A robot turns its tool through two right-angle gear pairs of 1:1, and all four gears are to be the same part: 4,000 a year. The worst place sees 3.6 N m, the fastest 3,590 rpm, in grease. Every gear slides onto a 10 mm shaft with a 3 x 3 x 10 mm key, and its back rests 26.5 mm from the crossing of the axes, on a shim that sets 0.08 mm of backlash. One pair nests inside a larger one, whose hollow front has its floor 22.3 mm from the crossing and a bore of 17 mm beyond; another gear turns in a 40 mm bore.

The 40 mm bore limits the tips, and the 17 mm bore limits the hub. With module 2, 18 teeth come to 38.8 mm over the tips, 0.6 mm clear all round. On a 45 degree cone 18 teeth cut like 25 on a spur gear, so they are not undercut.

At a mean radius of 15 mm, 3.6 N m make 240 N. On an 8 mm face that is about 55 MPa at the tooth root, so case-hardened 16MnCr5 is there for wear at speed.

The heel of the teeth ends 20 mm from the crossing, 2.3 mm before the floor of the larger gear. From there a hub of 15.5 mm carries on to 26.5 mm. It leaves only about 1.2 mm of steel over the corners of the keyway, which is this gear's weak spot; the 17 mm bore leaves only 0.75 mm round the hub, so it cannot grow much. Bore and keyway run right through, so the keyway is broached in one pass.

The part in CadQuery (millimetres):

```python
"""Small bevel."""

import math
import cadquery as cq

BEVEL_MODULE = 2
BEVEL_BACKLASH = 0.08

teeth, width = 18, 8
bore, top = 10, 26.5
key_width, key_start = 3, 11
cone_distance = teeth * BEVEL_MODULE / math.sqrt(2)


def polar(radius, angle):
    return radius * math.cos(angle), radius * math.sin(angle)


def involute(pitch_radius, radius):
    """How far a 20 degree flank has turned at radius since the pitch circle, in radians."""
    angles = [math.acos(min(pitch_radius * math.cos(math.radians(20)) / r, 1)) for r in (radius, pitch_radius)]
    return math.tan(angles[0]) - angles[0] - math.tan(angles[1]) + angles[1]


def bevel_flank():
    """Root, foot, pitch point and tip of the flank on the +y side of the gap on +x, at the large end."""
    pitch = cone_distance
    root = pitch - 1.2 * BEVEL_MODULE
    radii = (root, max(root + 0.4, pitch * math.cos(math.radians(20))), pitch, pitch + 1.3 * BEVEL_MODULE)
    halves = [(math.pi * BEVEL_MODULE / 4 + BEVEL_BACKLASH / 4) / pitch + involute(pitch, r) for r in radii]
    return [polar(r, a) for r, a in zip(radii, halves)]


# The outer and inner contour of the blank, (r, z)
outer = [(13.31, 11.37), (19.41, 16.59), (16.02, 19.98), (7.75, 19.98), (7.75, top - 0.5), (7.25, top)]
inner = [(12.9, 11.37), (10.6, 13.7), (bore / 2 + 0.5, 13.7), (bore / 2, 14.2), (bore / 2, top - 0.5), (bore / 2 + 0.5, top)]
gear = cq.Workplane("XZ").polyline(outer + inner[::-1]).close().revolve(360, (0, 0, 0), (0, 1, 0))

# The tooth gap is drawn square to the pitch cone, from the apex of the back cone, and tapers to the origin
left = bevel_flank()
right = [(x, -y) for x, y in left]
back_cone = cq.Plane(origin=(0, 0, teeth * BEVEL_MODULE), xDir=(1, 0, -1), normal=(1, 0, 1))
rim = (
    cq.Workplane(back_cone)
    .moveTo(*left[0])
    .lineTo(*left[1])
    .threePointArc(left[2], left[3])
    .lineTo(*right[3])
    .threePointArc(right[2], right[1])
    .lineTo(*right[0])
    .close()
    .val()
)
gap = cq.Solid.makeLoft([rim.scale(factor) for factor in (0.96 - width / cone_distance, 1.03)], True)
for k in range(teeth):
    gear = gear.cut(cq.Workplane(obj=gap.rotate((0, 0, 0), (0, 0, 1), 360 * k / teeth)))

# A DIN 6885 groove on the +x side of the bore
keyway = (
    cq.Workplane("XY", origin=(0, 0, key_start))
    .box(bore / 2 + 1.4, key_width, top - key_start, centered=(False, True, False))
)

result = gear.cut(keyway)
```
